Inside an emptying station, dusty air comes up through the floor of a chamber and must enter a disposable bag high on one side.

- Datum: centre of the air opening, on the chamber's floor; the bag lies toward +x; mm.
- Opening 31 by 27 (x by y), with a 3 thick foam ring in it. Screw holes for 2.9 screws at (0, ±19.5) and (-13, 19.5).
- The bag's stiff collar is 44 wide, 52 high and 2 thick. Its foot is bevelled on the near face, 1.2 deep and 2.5 high, to ride over a seal. Its near face stands at x = 15.2 and its foot at z = 110.8. Its mouth, 19 by 30, is centred at z = 132.8. It goes in and out from above.
- Seal: a foam ring, 27 by 38 outside, 3 thick.
- A microswitch with two 2.0 holes, 6.5 apart, centred at x = 10.2, y = 9.2, z = 164.3, must feel the collar. Its lever's tip trips it at 6.8 ± 1.5 from the holes, toward +x.
- The chamber's rim is at z = 180, and the ribs of its lid hang down to z = 176. Suction up to 20 kPa.
- 100,000 a year.

The holder is a duct, a seal face and a pair of rails in one ABS moulding, with slides for the mouth, the rails' undersides and the switch pegs.

The duct is 26 by 22 mm inside at its foot and narrows by its draft to about 23 by 19 mm at the mouth's height, so the air doesn't slow down and drop dust on the way up. Its foot is a 3 mm flange with the three screw holes.

The collar slides down between two rails and rests on a ledge. At the rails' foot it has 0.2 mm of play in width and 0.1 mm in thickness; draft opens these to about 1.1 mm and 0.6 mm at the top. The rails' lips lap 3 mm over its edges.

Round the mouth a pocket holds the foam ring. The seal face leans back by its draft, so the pocket is 1.7 mm deep at its foot and 1.3 mm at its head, and the ring stands 1.3 to 1.7 mm proud. The collar, lying against the lips, squeezes it by 1.1 mm all over, and the foam in turn presses the collar against the lips, so suction can't draw dust past it.

The switch stands upright on a fin above the duct, on two 1.95 mm pegs. The collar runs down its lever as the bag goes in.

The lips' inner faces are upright, and only their other faces have draft. Draft on the inner faces would let the collar lean out until it held the lever's tip 5.6 mm from the switch's holes, and a switch that trips only at 5.3 mm would miss the bag; against upright faces the collar holds the lever at 5.1 mm. The steel between lips and seal face tapers on the seal face's side, so it draws.

The lips run 1.4 mm into the rails at the foot. Draft takes 0.94 mm of that by the top and leaves 0.46 mm. An overlap of 0.9 mm at the foot would end in a slit of up to 0.04 mm over the top 2 mm, which no mould can form.

CAD program (CadQuery, mm):

```python
"""Bag holder. Carries the air from the chamber's floor up to the bag's collar, which slides down between its rails. The chamber's floor, z = 0 in the brief, is at z = 152.2 here."""

import cadquery as cq

DRAFT = 0.6  # degrees, on moulded walls
WALL = 2
COVE = 0.9  # in the inside corners between walls: half their thickness
SWITCH_PEG = 1.95


def rounded(width, height, r):
    return cq.Sketch().rect(width, height).vertices().fillet(r)


def block(x0, x1, y0, y1, start, end, draft=DRAFT):
    """A rectangle, extruded from one height to another and narrowing on the way."""
    return (
        cq.Workplane("XY", origin=((x0 + x1) / 2, (y0 + y1) / 2, start))
        .rect(abs(x1 - x0), abs(y1 - y0))
        .extrude(end - start, taper=draft)
    )


CHAMBER_Z = 150
RISER_W = 30
RISER_D = 26
BAG_Z = 285
HOLDER_SCREWS = [(0, 19.5), (-13, 19.5), (0, -19.5)]
HOLDER_FOOT = 3
HOLDER_TOP = 306
BAG_SWITCH = (10.2, 9.2, 316.5)


def riser_section(less=0, r=3):
    return rounded(RISER_W - 2 * less, RISER_D - 2 * less, r - min(less, 2))


HOLDER_LOW, COLLAR_X, COLLAR_W, COLLAR_T = CHAMBER_Z + 2.2, RISER_W / 2 + 0.2, 44, 2
BAG_MOUTH = (19, 30)
BAG_GASKET_WEB = 4
BAG_GASKET_X = COLLAR_X - 1.8


def holder_pin():
    start = RISER_W / 2 + 1
    width, height = BAG_MOUTH
    side = cq.Workplane("ZY", origin=(start, 0, BAG_Z))  # sketch in z and y; its height runs toward -x
    mouth = side.placeSketch(rounded(height, width, 6)).extrude(6, taper=DRAFT)
    margin = 2 * BAG_GASKET_WEB + 0.2
    pocket = side.placeSketch(rounded(height + margin, width + margin, BAG_GASKET_WEB + 1)).extrude(start - BAG_GASKET_X, taper=DRAFT)
    return mouth.union(pocket)


half, x = COLLAR_W / 2, COLLAR_X
foot_z = HOLDER_LOW + HOLDER_FOOT

# the foot, with its screw holes
part = (
    cq.Workplane("XY", origin=(0, 0, HOLDER_LOW))
    .placeSketch(riser_section(-2))
    .extrude(HOLDER_FOOT)
    .pushPoints([(-6.5, 19.5)])
    .slot2D(13 + 8, 8)
    .extrude(HOLDER_FOOT)
    .pushPoints([(0, 0)])
    .slot2D(39 + 8, 8, 90)
    .extrude(HOLDER_FOOT)
    .pushPoints([(-8.5, 9.75)])
    .rect(17, 19.5)
    .extrude(HOLDER_FOOT)
    .pushPoints(HOLDER_SCREWS)
    .circle(3.2 / 2)
    .cutBlind(HOLDER_FOOT)
)

# the riser, with a fillet round its foot
riser = cq.Workplane("XY", origin=(0, 0, foot_z)).placeSketch(riser_section(-0.15, 5)).extrude(HOLDER_TOP - foot_z, taper=DRAFT)
around_riser = cq.selectors.BoxSelector(
    (-RISER_W / 2 - 0.5, -RISER_D / 2 - 0.5, foot_z - 0.1),
    (RISER_W / 2 + 0.5, RISER_D / 2 + 0.5, foot_z + 0.1),
    boundingbox=True,
)
part = part.union(riser).edges(around_riser).fillet(COVE)

part = part.union(block(x - 3.4, x - 0.02, -half - 2, half + 2, BAG_Z - 24, HOLDER_TOP))
# the lips are drafted, but for their upright inner faces, which keep the collar from leaning away from the switch
beyond_collar = block(x + COLLAR_T + 0.1, x + COLLAR_T + 5, -half - 5, half + 5, BAG_Z - 25, HOLDER_TOP + 1, 0)
for way in (1, -1):
    rail = block(x - 1, x + COLLAR_T + 2.4, way * (half + 0.1), way * (half + 2.3), BAG_Z - 24, HOLDER_TOP)
    lip = block(x + COLLAR_T - 1, x + COLLAR_T + 2.3, way * (half - 3), way * (half + 1.5), BAG_Z - 24, HOLDER_TOP)
    part = part.union(rail).union(lip.intersect(beyond_collar))
part = part.union(block(x - 1, x + COLLAR_T + 2.3, -half - 2, half + 2, BAG_Z - 24, BAG_Z - 22, 0))

# the air's way up, with rounded edges at its end
cavity = (
    cq.Workplane("XY", origin=(0, 0, HOLDER_LOW))
    .placeSketch(riser_section(WALL, 5))
    .extrude(HOLDER_TOP - WALL - HOLDER_LOW, taper=DRAFT)
    .faces(">Z")
    .edges()
    .fillet(COVE)
)
part = part.cut(cavity)

# the bag switch stands on a fin, hinge up, so that the collar runs down its lever
peg_x, face, middle = BAG_SWITCH
fin = block(peg_x - 3, peg_x + 3, face - 2.2, face + 0.03, HOLDER_TOP, middle + 6)
pegs = (
    cq.Workplane("ZX", origin=(peg_x, face - 0.5, middle))
    .pushPoints([(3.25, 0), (-3.25, 0)])
    .circle(SWITCH_PEG / 2)
    .extrude(5, taper=DRAFT)
)
part = part.union(fin).union(pegs).cut(holder_pin())

result = part
```
